Eighty a year, four in each bag clamp: the piece that holds a stack of disc springs on its rod.

The rod is 45 mm in diameter and has an M20 thread, 48 mm deep, in its end face. The discs slide on it; they are 90 mm outside and 46 mm inside, and the last one pushes outward with its outer rim. When your part is drawn down onto the rod's end, the stack must be at its fitted length, which is exactly where the rod ends.

The stack pushes with 12.3 kN at rest and 25 kN each time a bag is gripped, and its rim rubs a little at every stroke. Beside it runs a tube 66 mm in diameter, its axis 103 mm from the rod's. Grease and some dust are about.

The springs push near a 90 mm circle, but only a screw in the middle holds the cap, so this is a plate in bending. An M20 cap screw has a 30 mm head. Across a diameter, half the load gives 12.5 kN × 20 mm = 0.25 kN m. With 18 mm of thickness and a 22 mm hole, the section modulus is 70 × 18² / 6 = 3780 mm³, and the stress about 66 MPa. That leaves a good margin for a load that comes with every bag.

The outside is 92 mm, so the disc's rim bears fully, well clear of the tube alongside. The inner face is flat: it stops on the rod's end and sets the stack's length without measuring.

It is turned from 16MnCr5 bar and case hardened to 58 HRC, 0.6 mm deep, against the rubbing rim, then blackened. The edges are broken by 0.5 mm.

CAD program (CadQuery, mm):

```python
"""Spring cap."""

import cadquery as cq

CLEAR = {5: 5.5, 6: 6.6, 8: 9, 10: 11, 12: 13.5, 16: 17.5, 20: 22}  # ISO 273 medium
LEAD_IN = 1
SPRING_CAP = (92, CLEAR[20], 18)


def sleeve(outside, inside, length):
    """A plain ring with its four edges broken."""
    return (
        cq.Workplane("XY")
        .circle(outside / 2)
        .circle(inside / 2)
        .extrude(length)
        .faces("<Z or >Z")
        .edges()
        .chamfer(LEAD_IN / 2)
    )


result = sleeve(*SPRING_CAP)
```
